Two arms carry a tilting camera drum in an aircraft's turret, each holding a 12 × 21 × 5 mm ball bearing and, outboard of it on the same axis, a ring motor or encoder 38 mm outside and up to 8 mm long. From the tilt axis, the end of a 6 mm thick cross plate lies against the arm's inner face from 81 to 87 mm back, with M3 screws 28 mm apart and 2.5 mm dowels 38 mm apart on its middle line; the housing leaves 28 mm outboard of the inner face. Leads must cross from inside to outside on the way, and two 5 mm sleeves circling the axis at 26.5 mm must meet the arm's long edges when 22° from square to it. Each arm takes 74 N in a hard landing; 200 a year.

Bearing and motor must run on one axis, so I mill the arm from a 6061-T6 block and bore both seats in one set-up.

The sleeves decide the width: 26.5 × cos 22.4° − 2.5 = 22 mm from axis to edge, so the arm is 44 mm wide. It is a 5 mm plate with a round boss, 44 mm across and 16 mm high, at the axis. The bearing's seat is 21.03 mm for retaining compound, and a 1 mm lip stops the outer ring. The 38 mm motor seat leaves a 3 mm wall.

A 34 × 22 mm window passes the leads. With 74 N sideways, the plate at the window's far end sees 74 × 65/(22 × 5²/6) = 52 MPa, a fifth of yield.

Dowels place the arm and screws clamp it. The screw holes leave only 1.3 mm to the arm's end, because they follow the thin plate's middle; the dowels share the shear.

The model, in FreeCAD:

```python
"""Yoke arm. Seats a tilt bearing, in retaining compound, and the motor or the encoder"""

import FreeCAD as App
import Part
from FreeCAD import Vector

TILT_X = 71
TILT_BEARING, TILT_MOTOR = (12, 21, 5), (38, 21, 8)  # 6801; stator outside, bore, length
ARM_HALF = 22
ARM_THICK = 5
ARM_BOSS = (44, 16)
PLATE_X = (152, 158)
ARM_BOLT_Z = 14
ARM_PIN_Z = 19
ARM_PIN = (2.5, 10)
LEAD_IN = 0.5
BEARING_PLAY = 0.03


def peg(d, z0, z1, x=0, y=0):
    return Part.makeCylinder(d / 2, z1 - z0, Vector(x, y, z0))


ARM_LENGTH = PLATE_X[1] - TILT_X
ARM_BORES = [(TILT_BEARING[1] - 2.5, 0), (TILT_BEARING[1] + BEARING_PLAY, 1), (TILT_MOTOR[0], 2 + TILT_BEARING[2])]  # diameter, floor
ARM_MOUTHS = [(ARM_BORES[1][0], ARM_BORES[2][1]), (ARM_BORES[2][0], ARM_BOSS[1])]
ARM_HOLES = [(sum(PLATE_X) / 2 - TILT_X, s * ARM_BOLT_Z) for s in (1, -1)]
ARM_PINS = [(ARM_HOLES[0][0], s * ARM_PIN_Z) for s in (1, -1)]
ARM_WINDOW = (48, 34, 22)  # x, length, width

# The boss also rounds the end of the plate
plate = Part.makeBox(ARM_LENGTH, 2 * ARM_HALF, ARM_THICK, Vector(0, -ARM_HALF, 0))
part = plate.fuse(peg(ARM_BOSS[0], 0, ARM_BOSS[1])).removeSplitter()

x, length, width = ARM_WINDOW
window = Part.makeBox(length, width, ARM_THICK, Vector(x - length / 2, -width / 2, 0))
upright = [e for e in window.Edges if e.BoundBox.ZLength > ARM_THICK / 2]
part = part.cut(window.makeFillet(6, upright))

for x, y in ARM_HOLES:
    part = part.cut(peg(3.4, 0, ARM_THICK, x, y))
for x, y in ARM_PINS:
    part = part.cut(peg(ARM_PIN[0] + 0.02, 0, ARM_THICK, x, y))
for d, z in ARM_BORES:
    part = part.cut(peg(d, z, 20))
part = part.removeSplitter()

mouths = [
    e for e in part.Edges
    if isinstance(e.Curve, Part.Circle)
    and any(abs(e.Curve.Radius - d / 2) + abs(e.Curve.Center.z - z) < 1e-3 for d, z in ARM_MOUTHS)
]
result = part.makeChamfer(LEAD_IN, mouths)
Part.show(result)
```
